An 8 mm hydraulic pilot pipe runs level above an oil tank, its axis 95 mm over the tank's steel top. Halfway along it needs a support, or it will shake and be leaned on. Design what stands between tank and pipe clamp.

The clamp is a standard plastic one in two halves. Its underside lies 19 mm below the pipe's axis and measures 42 mm across the pipe by 30 mm along it. Two M6 screws, 26 mm apart across the pipe, come down through it and end 28 mm below the axis.

Allow for a hand pushing the pipe with 200 N in any direction. The tank's top must stay oil-tight, and it is painted afterwards. Yearly need: 300.

Drilling the tank's top would open a way for leaks, so the post is welded on. That calls for plain S235, sawn from 40 x 15 mm flat bar.

The clamp's underside is 95 - 19 = 76 mm above the tank, and that is the post's height. Its 40 mm side lies across the pipe and takes both screws. The worst push is along the pipe, against the 15 mm side: 200 N × 95 mm on a section modulus of 1500 mm³ gives 13 N/mm² at the foot.

The screws enter the post by 9 mm. Two M6 threads, 12 mm deep, let them pull the clamp tight before they reach the bottom. No face needs machining.

CAD program (OpenSCAD, mm):

```openscad
// Clamp post. It stands on the tank's top under the pilot pipe.
// Its origin is the middle of its top face, 19 below the pipe's axis; the tank's top is at z = -76, and x runs across the pipe.

$fn = 96;

RELIEF_X = 40;
GAUGE_PORT = [RELIEF_X, 95];
CLAMP_HALF = 19;
CLAMP_HOLES = [[-13, 0], [13, 0]];
PITCH = 1;  // M6
eps = 0.01;

module block(x0, x1, y0, y1, z0, z1) {
    translate([x0, y0, z0])
        cube([x1 - x0, y1 - y0, z1 - z0]);
}

// Blind threads, down from face; the core hole runs three pitches on.
module tapped(d, pitch, face, depth, places) {
    for (p = places)
        translate([p[0], p[1], face]) {
            translate([0, 0, -depth])
                cylinder(d = d, h = depth + eps);
            translate([0, 0, -depth - 3 * pitch])
                cylinder(d = d - pitch, h = depth + 3 * pitch + eps);
        }
}

difference() {
    block(-20, 20, -7.5, 7.5, CLAMP_HALF - GAUGE_PORT[1], 0);
    tapped(6, PITCH, 0, 12, CLAMP_HOLES);
}
```
